The idler wheel of a rubber track consists of a rim, a hub and this part, which joins them. The rim is a steel ring 20 mm wide with a bore of 136 mm; the hub is a steel tube 60 mm outside and 68 mm long, on the same axis and the same middle plane. The belt presses on the rim with 3 kN, always from one side while the wheel turns. Mud gets in between rim and hub from both sides. The shop makes 300 of these wheels a year.

A single disc in the middle plane is the simplest link between ring and tube. I cut it from 6 mm mild steel by laser. Its outside is 135.8 mm and its bore 60.2, so it drops into the rim and over the hub with 0.1 mm of play all round and centres both for welding.

Six holes of 26 mm on a 98 mm circle take out 0.15 kg and let mud pass from one side to the other. The circle lies midway between hub and rim, which leaves nearly 6 mm of metal at both edges of each hole for the welds. Between neighbouring holes 23 mm remain. If only two of these spokes carry the belt's 3 kN, they see 3,000 / (2 x 23 x 6) = 11 MPa, so repeated loading at every turn does no harm.

The model, in build123d:

```python
"""Idler web."""

import math
from build123d import *

PLATE = 6
IDLER_D = 150
IDLER_RIM = 7
IDLER_HUB = 60
IDLER_HOLES = 6
IDLER_HOLE = 26
IDLER_HOLE_R = 49


def circle_at(radius, angle):
    return radius * math.cos(math.radians(angle)), radius * math.sin(math.radians(angle))


def ring_of(diameter, count, start=0, x=0, y=0):
    return [(x + a, y + b) for a, b in (circle_at(diameter / 2, start + 360 * k / count) for k in range(count))]


def plate(outline, thickness, *holes):
    """A flat piece on z = 0; each of holes is (diameter, places)."""
    with BuildPart() as piece:
        with BuildSketch():
            add(outline)
            for diameter, places in holes:
                with Locations(*places):
                    Circle(diameter / 2, mode=Mode.SUBTRACT)
        extrude(amount=thickness, dir=(0, 0, 1))
    return piece.part


result = plate(Circle(IDLER_D / 2 - IDLER_RIM - 0.1), PLATE, (IDLER_HUB + 0.2, [(0, 0)]), (IDLER_HOLE, ring_of(2 * IDLER_HOLE_R, IDLER_HOLES)))
```
